- Housing at the top of a self-driving wheelchair's right arm. It holds a camera and the traveller's hand controls.
- Datum: the centre of the arm beam's round end (50 mm radius) on the beam's inner face. The beam comes up from behind at 54 degrees; leads arrive through a 14 mm hole at the datum.
- Camera: 90 × 25 × 22 mm, upright, with fixing holes 78 mm apart, looking forward and 20 degrees down. A light ring, 4 mm thick, is glued on the nose's rim; a plate in it covers the nose but for the lenses.
- Joystick: 22 mm body, 20 mm deep, with fixing holes 34 mm apart; its axis is 18 mm forward of the datum and 14 mm toward the seat.
- Two 12 mm push buttons in front of or beside it.
- A hand may lean on top with 200 N. Indoors, wiped clean.
- 100 a year.

Camera mount, screw bosses and controls all face different ways inside one hollow shell. A mould would need several slides for 100 parts a year, so the pod is printed in PA12.

It is a drum 106 mm high and 64 mm wide, drawn forward to a flat nose that leans 20 degrees to aim the camera. The walls are 2.5 mm. The camera screws to a bar 25 mm behind the nose, which puts its lenses 3 mm inside.

The top takes the hand load, so it is 6 mm thick as far as 88 mm forward of the datum, with a 2 mm raised plate round the joystick and buttons. With bosses underneath, the joystick's screw holes are 13 mm deep.

The last 34 mm of the top, over the camera, is 4.5 mm thick, which clears the camera by 0.5 mm. In front of the camera's bar a strip 27 mm wide spans the 59 mm between the side walls. With 200 N at its middle it sees 16 MPa if both ends are held fast, and 32 MPa if the thinner side walls let them turn; printed PA12 breaks near 48 MPa. At the walls' 2.5 mm it would see about 52 MPa even with both ends held fast.

A recess with 0.3 mm clearance fits over the beam's end. Three bosses with 14 mm deep holes take the screws from the beam, up to 63 mm apart, so a leaning hand pulls on them only lightly. A shallow groove marks the drum off from the nose.

CAD program (CadQuery, mm):

```python
"""Right pod. The origin is on the drum's inner side, 37 mm from the beam's inner face toward the seat; x forward, y up, z outward."""

from math import cos, radians, sin, tan

import cadquery as cq

PILOT = {2.9: 2.3, 3.9: 3.1}
SKIN = 2.5
BUTTON_HOLE = 12.2  # panel hole of a 12 mm button or switch
ARM_SLOPE = 54
ARM_R = 50
ARM_X = 273
POD_X, POD_W, POD_R, POD_NOSE, POD_TILT, POD_SCREWS = 236, 64, 53, 122, 20, [(-18, 26), (-30, -12), (12, -30)]
CAMERA_SET = 25
CAMERA_DROP = 3
CAMERA_SCREW = 39
STICK_AT, STICK_SCREW = (18, 23), 17  # forward of the pod's centre, and from its inner face
CONSOLE, CONSOLE_T, POD_SEAM = (9, 49, -15, 69), 2, (55, 1, 0.6, 23)  # the plate under the joystick; the seam's radius, width and depth, and where it crosses roof and floor
BUTTONS = {"Power": (19, 57), "Reset": (39, 57)}
POD_ROOF, NOSE_ROOF = 6, 4.5  # the top's thickness round the controls, and over the camera
POD_FRONT = cq.Plane(
    (POD_NOSE - POD_R * tan(radians(POD_TILT)), 0, POD_W / 2),
    (sin(radians(POD_TILT)), cos(radians(POD_TILT)), 0),
    (cos(radians(POD_TILT)), -sin(radians(POD_TILT)), 0),
)
POD_TOP = cq.Plane((0, POD_R, 0), (0, 0, 1), (0, 1, 0))  # x outward, y forward
ARM = cq.Plane((0, 0, 0), (cos(radians(ARM_SLOPE)), sin(radians(ARM_SLOPE)), 0), (0, 0, 1))  # x up along the arm


def holes(d, points, z0, z1, plane):
    """Round pins between two heights over a plane."""
    return cq.Workplane(plane).workplane(offset=z0).pushPoints(points).circle(d / 2).extrude(z1 - z0)


def pod_body(wall):
    r = POD_R - wall
    front = cq.Workplane(POD_FRONT).workplane(offset=wall).rect(400, 200).extrude(300)
    return (
        cq.Workplane("XY", origin=(100, 0, wall))
        .slot2D(200 + 2 * r, 2 * r)
        .extrude(POD_W - 2 * wall)
        .faces("|Z")
        .edges()
        .fillet(9 - wall)
        .cut(front)
    )


beam = ARM_X - POD_X
r, wide, deep, crossing = POD_SEAM
STICK_SCREWS = [(STICK_AT[1], STICK_AT[0] + s * STICK_SCREW) for s in (-1, 1)]

camera_bar = cq.Workplane(POD_FRONT).workplane(offset=-CAMERA_SET - 9).rect(150, 14).extrude(9)
roof = (
    cq.Workplane(POD_TOP)
    .workplane(offset=-POD_ROOF)
    .moveTo(0, -POD_R)
    .rect(POD_W, POD_R + 88, centered=False)
    .extrude(POD_ROOF)
)
# bears a leaning hand as far as the nose, and clears the camera by 0.5
nose_roof = (
    cq.Workplane(POD_TOP)
    .workplane(offset=-NOSE_ROOF)
    .moveTo(0, -POD_R)
    .rect(POD_W, POD_R + POD_NOSE + 5, centered=False)
    .extrude(NOSE_ROOF)
)
room = (
    pod_body(SKIN)
    .cut(camera_bar)
    .cut(holes(10, POD_SCREWS, 0, beam, ARM))
    .cut(holes(9, STICK_SCREWS, -11, 0, POD_TOP))
    .cut(roof)
    .cut(nose_roof)
)

# between the drum and the camera's housing
seam = (
    cq.Workplane("XY")
    .circle(r + wide)
    .extrude(POD_W)
    .moveTo(0, -r)
    .rect(crossing + wide, 2 * r, centered=False)  # it runs square through roof and floor
    .extrude(POD_W)
    .cut(cq.Workplane("XY").circle(r).extrude(POD_W))
    .intersect(cq.Workplane("XY", origin=(crossing, 0, 0)).box(100, 200, POD_W, centered=(False, True, False)))
    .cut(pod_body(deep))
)

# the round boss on the inner side
boss = (
    cq.Workplane("XZ")
    .polyline([(0, -4), (31, -4), (32, -2.5), (34, -2.5), (35, -4), (42, -4), (44, 1), (0, 1)])
    .close()
    .revolve(360, (0, 0), (0, 1))
    .edges("<Z")
    .edges(cq.selectors.RadiusNthSelector(-1))
    .fillet(3)
)

arm = (
    cq.Workplane(ARM)
    .workplane(offset=beam)
    .moveTo(-100, 0)
    .slot2D(200 + 2 * (ARM_R + 0.3), 2 * (ARM_R + 0.3))
    .extrude(POD_W - beam)
    .moveTo(-200, 0)
    .rect(198, POD_R + 1, centered=False)
    .extrude(POD_W - beam)
)
camera_screws = [(s * CAMERA_SCREW - CAMERA_DROP, 0) for s in (-1, 1)]

# The camera pod round the top of the right beam
shell = (
    pod_body(0)
    .cut(seam)
    .union(boss)
    .cut(room)
    .cut(arm)
    .cut(holes(PILOT[3.9], POD_SCREWS, beam - 14, beam, ARM))
    .cut(holes(PILOT[2.9], camera_screws, -CAMERA_SET - 9, -CAMERA_SET, POD_FRONT))
    .cut(holes(PILOT[2.9], STICK_SCREWS, -11, 0, POD_TOP))
)

x0, x1, y0, y1 = CONSOLE
console = (
    cq.Workplane(POD_TOP)
    .workplane(offset=-2.4)
    .moveTo((x0 + x1) / 2, (y0 + y1) / 2)
    .rect(x1 - x0, y1 - y0)
    .extrude(2.4 + CONSOLE_T)
    .edges("|Y")
    .fillet(8)
    .faces(">Y")
    .edges()
    .fillet(1)
)

result = (
    shell.union(console)
    .cut(holes(22.6, [STICK_AT[::-1]], -POD_ROOF, CONSOLE_T, POD_TOP))
    .cut(holes(PILOT[2.9], STICK_SCREWS, -POD_ROOF, CONSOLE_T, POD_TOP))
    .cut(holes(BUTTON_HOLE, list(BUTTONS.values()), -POD_ROOF, CONSOLE_T, POD_TOP))
)
```
